On the drive shaft of a rubber track, an end bolt has to clamp a sprocket hub that sits well inside the outer bearing. This part carries the clamp force between them.
- It sits loosely on a 30 mm shaft and turns with it.
- One end presses on the hub, whose face is 48 mm across. The other presses on the inner ring of a ball bearing, 33.6 mm outside, whose seal lies 0.4 mm behind the ring's face.
- Those two faces are 57 mm apart.
- Clamp force: about 25 kN, from an M10 bolt.
- It must come off by hand when the sprocket is changed.
- Damp and dirt; 200 a year.

A plain tube does this, and its wall is the only real choice. The bore is 30.1 mm, so it slides off by hand. With 35 mm outside, the wall is 2.45 mm and the section 250 mm², which 25 kN loads to 100 MPa.

The bearing end is tighter. Chamfers of 0.5 mm and the edge of the inner ring leave a contact ring from 31.1 to 33.6 mm, about 127 mm², at 197 MPa. Cold-drawn free-cutting steel takes that. The small overhang past the ring stays clear of the seal, which lies 0.4 mm further back.

It is turned from bar to 57 mm. The end faces must be square to the bore, or the bolt would bend the shaft as it tightens. Both ends are alike, so it fits either way round. Zinc plating keeps it from rusting onto the shaft.

The model, in FreeCAD:

```python
"""Hub spacer."""

import FreeCAD as App
import Part
from FreeCAD import Vector

PLATE = 4
LEAD_IN = 0.5
SKIRT_V = 92  # from the middle of the track to the outer face of the side plate that carries the bearing's housing
INSIDE_V = SKIRT_V - PLATE
SPROCKET_T = 20
HUB_FLANGE_T = 10
HUB_TAIL = 18
HUB_BORE = 30
HUB_L = SPROCKET_T - 1 + HUB_FLANGE_T + HUB_TAIL
HUB_V = -SPROCKET_T / 2 - HUB_FLANGE_T - HUB_TAIL
SHAFT_BEARING = (25, 52, 15, 33.6)  # 6205-2RS
HOUSING_LIP = 7
FIXED_V = INSIDE_V - HOUSING_LIP - SHAFT_BEARING[2]
SHOULDER_D = 35


def turned(corners):
    """The solid of revolution about z of a half section, given as (radius, z)."""
    points = [Vector(r, 0, z) for r, z in corners]
    face = Part.Face(Part.makePolygon(points + points[:1]))
    return face.revolve(Vector(0, 0, 0), Vector(0, 0, 1), 360)


def bush_section(bore, outside, length):
    a, b, c = bore / 2, outside / 2, LEAD_IN
    return [(a + c, 0), (b - c, 0), (b, c), (b, length - c), (b - c, length), (a + c, length), (a, length - c), (a, c)]


HUB_SPACER = (HUB_BORE + 0.1, SHOULDER_D, FIXED_V - HUB_V - HUB_L)


def make_hub_spacer():
    """Through it the end bolt clamps the sprocket's hub to the shaft's shoulder."""
    return turned(bush_section(*HUB_SPACER))


result = make_hub_spacer()
Part.show(result)
```
